- 600 a year, two in each warehouse robot.
- Job: to tie the free edge of a castor's shelf down to the base plate.
- Datum: the web's outer face and the base plate's top.
- The shelf's underside is 93 mm up, and the shelf reaches 133 mm out.
- The base plate ends 178 mm out.
- The castor turns about an upright axis 81 mm out. Its wheels sweep a radius of 76 mm, and this piece's near face stands 81 mm from the axis.
- The base plate has a 158 mm hole round that axis, for the wheels.
- The castor pushes the shelf up with 3.3 kN at worst, of which up to 2.0 kN comes to this piece.
- Dry and indoors.

The castor lifts the shelf, so this piece works mostly in tension, with some bending because the castor stands 81 mm from the web. A flat plate on edge suits both. I cut it from 5 mm S355 by laser and weld it to the base and the shelf. Its inner edge stands against the web.

It meets the shelf over 101 mm. The direct stress there is 2000 / (101 x 5) = 4 MPa, so strength doesn't set the thickness; 5 mm matches the web beside it.

The outer edge slopes from 101 mm at the top to 158 mm at the foot, which spreads the pull over more of the base plate. The foot ends in an upright nose 12 mm high, so that the weld doesn't finish on a sharp tip. The plate is flat, so it keeps its 5 mm from the castor's wheels. The hole in the base comes within 2 mm of it, so on the castor's side I weld the foot only over the last 30 mm at each end; the other side is welded all along.

CAD program (OpenSCAD, mm):

```openscad
// Gusset, drawn lying flat: x runs outward from the robot's middle, y up from the floor, and the thickness along z.
// The web's outer face is at x = 229 and the base plate's top at y = 37.

$fn = 96;

CASTOR_H = 130;
SHELF_EDGE = 362;
BASE_Z = 29;
BASE_T = 8;
DECK = BASE_Z + BASE_T;
WEB_X = 224;
WEB_T = 5;
BULKHEAD_X = 320;

INNER_X = WEB_X + WEB_T;
TIP_X = SHELF_EDGE + 25;
TIP_Y = DECK + 12;
TOP_X = BULKHEAD_X + 10;
TIP_R = 5;

// Points of an arc about c, from angle a0 to a1.
function arc(c, r, a0, a1) =
    let (n = ceil($fn * abs(a1 - a0) / 360))
    [for (i = [0:n]) let (a = a0 + (a1 - a0) * i / n) c + r * [cos(a), sin(a)]];

module gusset() {
    // the sloping edge's lean from vertical, which is also the angle that the tip's rounding turns through
    lean = atan2(TIP_X - TOP_X, CASTOR_H - TIP_Y);
    tip_centre = [TIP_X - TIP_R, TIP_Y - TIP_R * tan(lean / 2)];

    linear_extrude(WEB_T)
        polygon(concat(
            [[INNER_X, DECK], [TIP_X, DECK]],
            arc(tip_centre, TIP_R, 0, lean),
            [[TOP_X, CASTOR_H], [INNER_X, CASTOR_H]]
        ));
}

gusset();
```
